The end of a dip tube must not suck flat against the bottom of an acid container. Design the piece that prevents it; 20,000 a year.

It pushes by hand onto an HDPE tube, Ø16 to 16.15 outside and Ø13 inside, and must stay on when the tube is pulled out through a neck of 46 mm or more. With the tube's end as datum, the container's bottom is 10 mm below. At least 15 L/min must enter with little loss, and as little liquid as possible should be left behind. It stays submerged in dilute acid at 0 to 40 °C.

The inlet should offer more area than the tube's bore, which is 133 mm². Four legs with gaps 8 mm wide and 7 mm high between them give over 200 mm², so the entry doesn't throttle the flow. The price is some liquid left behind, up to the 7 mm height of the gaps.

Above the legs a 2 mm ledge stops the tube, with a hole that matches its bore. The socket is 22 mm deep and tapers at 0.5° a side to Ø15.75. That squeezes a Ø16 tube over 14 mm and holds it by friction alone.

The outside is Ø20.5 at its widest and narrows both ways, so it passes any of the necks easily.

PP resists the acid. The gaps open downward and are drafted, so a straight-pull mould forms them with its core and needs no slides.

The model, in CadQuery:

```python
"""Tube foot."""

from math import radians, tan
import cadquery as cq

WALL, RIB, DRAFT = 3, 2, 0.5
TUBE_D = 16
TUBE_WALL = 1.5
SOCKET_D, SOCKET_L, SOCKET_GRIP, FOOT_H = 20.5, 22, 0.25, 10


def drafted(d, start, end, draft=DRAFT):
    """A round boss, d across at height start, that narrows toward end."""
    end_r = d / 2 - abs(end - start) * tan(radians(draft))
    return (
        cq.Workplane("XZ")
        .polyline([(0, start), (d / 2, start), (end_r, end), (0, end)])
        .close()
        .revolve(360, (0, 0, 0), (0, 1, 0))
    )


def cross(d, t, height, taper):
    """Four ribs; the pair along y is drafted."""
    length = d / 2 + 1
    tip = t / 2 - length * tan(radians(DRAFT))
    along_x = cq.Workplane("XY").rect(d + 1, t).extrude(height, taper=taper)
    along_y = (
        cq.Workplane("XY")
        .polyline([
            (t / 2, 0), (tip, length), (-tip, length),
            (-t / 2, 0), (-tip, -length), (tip, -length),
        ])
        .close()
        .extrude(height, taper=taper)
    )
    return along_x.union(along_y)


def tube_socket():
    """A self-holding taper behind a lead-in: the dip tube's end wedges and seals in it."""
    r, mouth = (TUBE_D - SOCKET_GRIP) / 2, SOCKET_L - RIB
    return (
        cq.Workplane("XZ")
        .polyline([
            (0, 0),
            (r, 0),
            (r + mouth * tan(radians(DRAFT)), mouth),
            ((TUBE_D + 1) / 2, SOCKET_L),
            (0, SOCKET_L),
        ])
        .close()
        .revolve(360, (0, 0, 0), (0, 1, 0))
    )


# four legs keep the inlet off the bottom
foot = (
    drafted(SOCKET_D, -RIB, SOCKET_L, 1)
    .union(drafted(SOCKET_D, -RIB, -FOOT_H, 1))
    .cut(tube_socket())
    .cut(drafted(TUBE_D - 2 * TUBE_WALL, -RIB, 0, -2))
    .cut(drafted(TUBE_D, -FOOT_H, -RIB, 1))
    .cut(cross(2 * SOCKET_D, 8, FOOT_H - WALL, 3).translate((0, 0, -FOOT_H)))
)

result = foot
```
